- Function: upper plate of a small carriage that slides up two rods in a toy catapult. It guides the carriage, joins its two sides, and stops both the lift and the throwing arm.
- Datum: midway between the rods, x forward.
- Rods: 5 mm dowels at x = 0, 28 mm to each side, square to the plate.
- Carriage sides: 3 mm thick, inner faces 40 mm either side of the middle, notched at this height from the rear to x = -4.
- Arm: axle at x = 6, 10 mm above the plate's upper face. Its tail, 15 mm wide, swings down behind the axle. It must pass through the plate's level and stop on an edge at x = -6.
- Fixed stop above: two feet, 9 to 13 mm either side of the middle, reaching forward to x = -6.6. They meet the plate with up to 25 N in all.
- Stroke 45 mm, by hand, indoors.
- Quantity: 20,000 a year.

This plate is a beam between the carriage's sides, 80 mm apart, loaded near the middle by the stop's two feet. I rout it from 3 mm plywood with the face grain across the carriage, along that span.

The tail needs a way through, so a bay 18 mm wide is cut in from the rear edge to x = -6. Its front edge is the arm's stop. That leaves 35 mm of plate at the middle. Each foot brings 12.5 N about 29 mm from a side, so the stress is 362 / (35 x 9 / 6) = 7 MPa. The rear edge lies at x = -14, which puts 7 mm of plate under each foot.

Rod holes are 5.4 mm, to slide freely on 5 mm dowels. Two slots, 3.2 mm wide, run forward from x = -4 and halve with the notches in the sides; they are glued.

Outside the sides the plate carries on as curved wings, to about 104 mm overall. Behind the slots they are one piece with the plate.

CAD program (FreeCAD, mm):

```python
"""Carriage top. Here x is counted from 34 mm behind the rods: take off 34 for the brief's x. The underside is at z = 0."""

import FreeCAD as App
import Part
from FreeCAD import Vector

PLY = 3
RUNNING_HOLE = 5.4
SLOT_PLAY = 0.1  # on each side of a plate in a glued slot
CORNER = 0.8  # inside corners and slot reliefs are routed, not die-cut
RELIEF_INSET = 0.5
OPEN = 30  # how far an open slot is drawn past the edge
TAIL_WAY = 18
ROD_U = 34
ROD_Y = 28
CARRIAGE_IN = 40
CARRIAGE_Y = CARRIAGE_IN + PLY
PLATE_FRONT = 63
LID_WING = [(20, 49), (48, 52), (84, 45)]
LID_BAY = 28  # the arm's tail swings into it and stops on its edge
ARM_AXLE, ARM_LUG = (40, 196), 10


def mirrored(points):
    return [(x, -y) for x, y in reversed(points)]


def outline(*runs):
    """A closed outline. A run is a point or three points of an arc; straight lines join the runs."""
    runs = [[Vector(*p) for p in (run if isinstance(run, list) else [run])] for run in runs]
    edges = []
    for run, following in zip(runs, runs[1:] + runs[:1]):
        if len(run) == 3:
            edges.append(Part.Arc(*run).toShape())
        edges.append(Part.LineSegment(run[-1], following[0]).toShape())
    return Part.Face(Part.Wire(edges))


def slot(x0, x1, y0, y1):
    """A slot or mortise, its corners relieved so that a square edge seats in it."""
    box = Part.makeBox(x1 - x0, y1 - y0, PLY, Vector(x0, y0, 0))
    reliefs = [
        Part.makeCylinder(CORNER, PLY, Vector(x, y, 0))
        for x in (x0 + RELIEF_INSET, x1 - RELIEF_INSET)
        for y in (y0 + RELIEF_INSET, y1 - RELIEF_INSET)
    ]
    return box.multiFuse(reliefs).removeSplitter()


def ply_slot(x0, x1, y, play=SLOT_PLAY):
    """The slot for a plate that lies from y to y + PLY."""
    return slot(x0, x1, y - play, y + PLY + play)


def plate(shape, cuts=(), running=()):
    """A plywood piece: its outline, less its slots and windows, with its drilled holes."""
    piece = shape.extrude(Vector(0, 0, PLY))
    for cut in cuts:
        piece = piece.cut(cut)
    for x, y in running:
        piece = piece.cut(Part.makeCylinder(RUNNING_HOLE / 2, PLY, Vector(x, y, 0)))
    return piece.removeSplitter()


def carriage_plate(wing, lap, cuts):
    tip = [(wing[-1][0], CARRIAGE_IN + PLY / 2), (PLATE_FRONT, CARRIAGE_IN + PLY / 2)]
    for_sides = [ply_slot(lap, wing[-1][0] + OPEN, y) for y in (-CARRIAGE_Y, CARRIAGE_IN)]
    return plate(outline(wing, *tip, *mirrored(tip), mirrored(wing)), for_sides + cuts, running=[(ROD_U, ROD_Y), (ROD_U, -ROD_Y)])


bay = Part.makeBox(2 * LID_BAY, TAIL_WAY, PLY, Vector(-LID_BAY, -TAIL_WAY / 2, 0))
bay = bay.makeFillet(CORNER, [e for e in bay.Edges if abs(e.BoundBox.ZLength - PLY) < 0.01])

result = carriage_plate(LID_WING, ARM_AXLE[0] - ARM_LUG, [bay])
Part.show(result)
```
